Ten times a year we hang a spring cable reel of 0.85 kg beside the top of a lift mast, so that its cable drops straight to the moving head. The mast's front face has two vertical slots for M4 nuts, 20 mm apart. Measured from the left slot, the reel's centre lies 104 mm to the left, and the cable comes down 54 mm to the left and 48 mm in front of the reel's mounting face. The reel has four M4 threads, 8 mm deep, on a 40 mm square in its back. Allow 20 N for the cable's pull. The space behind the reel is free.

Mast face and reel back are parallel, so a flat plate joins them without a bend. I laser-cut it from 3.04 mm S235, 163 x 56 mm with 4 mm corners, and powder coat it.

Four M4 screws hold it in the mast's slots, on a 20 x 40 mm pattern, so the plate can't swing under the sideways load. The reel is screwed on from behind, where there is room for the heads. The 56 mm height leaves 8 mm beyond each row of holes.

The cable pulls in front of the plate and tries to twist it. 20 N at 48 mm and the reel's 8.3 N at about 30 mm make 1.2 N·m. Over the 74 mm between the mast's edge and the nearest reel screws, the plate twists about 0.12°, too little to shift the cable's line.

CAD program (FreeCAD, mm):

```python
"""Cable hanger."""

import FreeCAD as App
import Part
from FreeCAD import Vector

PLATE = 3.04
CLEAR = {2.5: 2.9, 3: 3.4, 4: 4.5, 5: 5.5, 10: 11}  # ISO 273 medium
MAST_W = 40
MAST_X = 10
SLOTS = (0, 20)
GLAND_X = -54
DRUM_R = 50
DRUM_SQUARE = 40


def square(side, other=None, at=(0, 0)):
    return [(at[0] + a * side / 2, at[1] + b * (other or side) / 2) for a in (-1, 1) for b in (-1, 1)]


def holes(work, z, points, d, depth):
    """Round holes, from the plane into the work."""
    return work.cut([Part.makeCylinder(d / 2, depth, Vector(x, y, z - depth)) for x, y in points])


HANGER_SCREWS = [(x, s * DRUM_SQUARE / 2) for x in SLOTS for s in (-1, 1)]

left, right = GLAND_X - DRUM_R - DRUM_SQUARE / 2 - 9, MAST_X + MAST_W / 2
width = DRUM_SQUARE + 16
hanger = Part.makeBox(right - left, width, PLATE, Vector(left, -width / 2, 0))
corners = [e for e in hanger.Edges if e.BoundBox.ZLength > PLATE / 2]
hanger = hanger.makeFillet(4, corners)
hanger = holes(hanger, PLATE, HANGER_SCREWS + square(DRUM_SQUARE, at=(GLAND_X - DRUM_R, 0)), CLEAR[4], PLATE)

result = hanger
Part.show(result)
```
